- Shields a plastic cable junction box on a robot's turret from knocks and falling objects.
- The box stands on a vertical bracket: 96 wide, 150 high, 40 deep.
- Two M6 x 50 screws, 38 above and below its middle, run through the box into the bracket, which is 7.9 thick. They can hold the cover too.
- Cables leave through glands on the left and right sides, up to 24 long; they must stay reachable.
- Keep clear of the bracket's face.
- Indoors, with dust and splashes. The box has its own seal.
- 500 a year.

Only the front, top and bottom need a shield, since the cables come out at the sides. That makes a plain channel: one flat piece with two bends and open ends.

It is laser-cut from 1.52 mm DC01, folded, tumbled and painted. At 500 a year a press tool has nothing to save on two folds.

The front is 112 mm wide, so it reaches 8 mm past the box on each side and covers the roots of the glands. Across the lips it measures 172 mm. This leaves 9.5 mm between each lip and the box, so a dented lip doesn't press on the plastic. The lips reach back 38 mm and stop 2 mm short of the bracket. The cover therefore rests on the box's lid alone and doesn't rattle on the bracket.

Two 6.6 mm holes take the box's own screws, which still fill the bracket's thread.

The model, in CadQuery:

```python
"""Junction cover. z = 0 is the face of the box's lid, on its middle; +z points away from the bracket, and +y points up."""

import cadquery as cq

CLEARANCE = {3: 3.4, 4: 4.5, 5: 5.5, 6: 6.6, 8: 9, 10: 11, 12: 13.5, 16: 17.5, 20: 22}
JUNCTION_COVER, COVER_LIP, COVER_T = (112, 172), 38, 1.52
TURRET_BOX_SCREWS = ((0, 38), (0, -38))

width, length = JUNCTION_COVER
t = COVER_T

inside = (
    cq.Workplane("XY", origin=(0, 0, -COVER_LIP))
    .box(width, length - 2 * t, COVER_LIP, centered=(True, True, False))
    .edges("|X and >Z")
    .fillet(t)
)

cover = (
    cq.Workplane("XY", origin=(0, 0, -COVER_LIP))
    .box(width, length, COVER_LIP + t, centered=(True, True, False))
    .edges("|X and >Z")
    .fillet(2 * t)
    .cut(inside)
    .faces(">Z")
    .workplane(origin=(0, 0, 0))
    .pushPoints(TURRET_BOX_SCREWS)
    .hole(CLEARANCE[6])
)

result = cover
```
